- Piston rod of a grapple's closing cylinder: 153 kN push, 115 kN pull, 154.5 mm stroke.
- Datum: the centre of the pin at its outer end, rod drawn in.
- Pin end: a bush 50 mm outside and 50 mm long is pressed in. It works between two levers 52 mm apart.
- Gland: its outer face lies at 44 mm. Its seals and guide ring suit a 45 mm rod.
- Piston: its front face is at 238 mm. From there it has a 32 mm seat 14 mm long, then an M30 × 1.5 thread to its back face at 282 mm. An O-ring of 28 × 2.5 mm must seal between rod and piston.
- At full stroke the pin and the barrel's pivot are 356 mm apart.
- Dust, mud and rain on the part that slides out. 300 a year.

The room between pin and gland is too short for a screwed-on eye, and welding would spoil a tempered alloy steel. Rod and eye are therefore one piece of 42CrMo4, turned from bar, with the eye milled to 50 mm and bored.

The eye is 80 mm across, so it stops 4 mm short of the gland. Beside the bore about 1,220 mm² remains, or 94 MPa in pull.

The 45 mm shank sees 96 MPa in push. Buckling is remote, at over 20 times the load on 356 mm. It is ground and hard chromed for the seals and against rust, with a 3 mm taper to lead it into them.

The piston bears on a shoulder, so the thread carries only the pull. The weakest section is the thread's run-out groove, 27.6 mm across: 115 kN / 598 mm² = 192 MPa. The O-ring's groove sits in the 31.94 mm seat.

The part in CadQuery (millimetres):

```python
"""Rod, along Z. The brief's datum, the pin's centre, is at z = 302, and Z runs outward: a place in the brief is 302 - z."""

import cadquery as cq

PLAY = 0.06
EDGE = 1
EYE_W = 50
BUSH_D = 50
ROD_D = 45
LEAD_IN = 3
FINE, RELIEF, RELIEF_DEEP = 1.5, 3, 1.2  # pitch and run-out of the threads
ROD_Z = 21
PISTON_END = 64
ROD_THREAD, ROD_SEAT, ROD_SEAT_Z, EYE_Z, EYE_D = 30, 32, 50, 302, 80
ROD_RING = (28, 55, 58.3)

r, seat, thread = ROD_D / 2, (ROD_SEAT - PLAY) / 2, ROD_THREAD / 2

# the eye is one piece with the rod
eye = (
    cq.Workplane("XY", origin=(0, 0, EYE_Z))
    .circle(EYE_D / 2)
    .extrude(EYE_D / 2, both=True)
    .edges("%CIRCLE")
    .chamfer(EYE_D / 2 - r)
    .intersect(cq.Workplane("XY", origin=(0, 0, EYE_Z)).box(EYE_D, EYE_W, EYE_D))
)
bush = cq.Workplane("XZ", origin=(0, 0, EYE_Z)).circle(BUSH_D / 2).extrude(EYE_W / 2, both=True)

# M30 x 1.5 and a seat for the piston; a lead-in for the rod seal
shank = (
    cq.Workplane("XZ")
    .polyline([
        (0, ROD_Z),
        (thread - FINE, ROD_Z),
        (thread, ROD_Z + FINE),
        (thread, ROD_SEAT_Z - RELIEF),
        (thread - RELIEF_DEEP, ROD_SEAT_Z - RELIEF),
        (thread - RELIEF_DEEP, ROD_SEAT_Z),
        (seat - EDGE / 2, ROD_SEAT_Z),
        (seat, ROD_SEAT_Z + EDGE),
        (seat, ROD_RING[1]),
        (ROD_RING[0] / 2, ROD_RING[1]),
        (ROD_RING[0] / 2, ROD_RING[2]),
        (seat, ROD_RING[2]),
        (seat, PISTON_END),
        (r - EDGE, PISTON_END),
        (r, PISTON_END + LEAD_IN),
        (r, EYE_Z - EYE_D / 2),
        (0, EYE_Z - EYE_D / 2),
    ])
    .close()
    .revolve(360, (0, 0, 0), (0, 1, 0))
)

result = eye.cut(bush).union(shank)
```
